- Couples a scrubbing brush to its gear motor under a floor scrubber. The brush must come off and go on by hand.
- Datum: the top face of the brush, square to the motor's axis.
- Motor shaft: 15 mm, ending 9 mm below the datum, with a 5 mm cross hole 4 mm above it. The motor's plate is 16 mm above.
- Brush: 0.46 kg, with a 30.2 mm centre hole and a steel ring 60 mm across on top. Three 9 mm drive holes lie on a 46 mm circle.
- M5 cap screws, with heads 8.3 mm across, serve as drive studs. Magnets 10 mm across and 4 mm thick are available.
- Torque: 4.5 N m, 9 N m peak.
- Always wet with detergent.
- 3,000 a year.

Everything here is round about one axis, and the brush runs true only if bore, pilot and face agree. So the hub is turned from 6061 aluminium with these three in one set-up, then anodised.

The pilot is 30 mm across and centres the brush. The flange is 60 mm across and 8 mm thick, and matches the steel ring. The hub ends 14 mm above the brush face, 2 mm short of the motor's plate.

Three M5 threads on the 46 mm circle take the studs. At 9 N m each stud pushes with 9 / (3 × 0.023) = 130 N. Between them lie three pockets, 4 mm deep, so that the magnets sit flush and touch the ring.

A radial M5 thread takes a long set screw into the shaft's cross hole. It drives the hub and keeps it from dropping: 9 N m at 7.5 mm is 1,200 N, or 85 MPa in shear.

CAD program (CadQuery, mm):

```python
"""Disc hub. z points up from its lower end; the datum, the top face of the brush, lies at z = 10."""

import cadquery as cq

DISC_PCD = 46
DISC_HUB = [(7.5, 0), (7.5, 24), (17.5, 24), (18, 23.5), (18, 18), (29.5, 18), (30, 17.5), (30, 10), (15, 10), (15, 0.5), (14.5, 0)]
HUB_PIN = 14
STUD_TURN = 60
MAGNET_TURN = 90


def hub_holes():
    """For the three studs that drive the brush, the three magnets that hold it up, and the screw that pins the hub to its shaft."""
    datum = cq.Workplane("XY", origin=(0, 0, 10))
    studs = datum.polarArray(DISC_PCD / 2, STUD_TURN, 360, 3).circle(5 / 2).extrude(10)
    magnets = datum.polarArray(DISC_PCD / 2, MAGNET_TURN, 360, 3).circle(10.1 / 2).extrude(4)
    screw = cq.Workplane("YZ", origin=(0, 0, HUB_PIN)).circle(5 / 2).extrude(35)
    return studs, magnets, screw


result = cq.Workplane("XZ").polyline(DISC_HUB).close().revolve(360, (0, 0, 0), (0, 1, 0))
for holes in hub_holes():
    result = result.cut(holes)
```
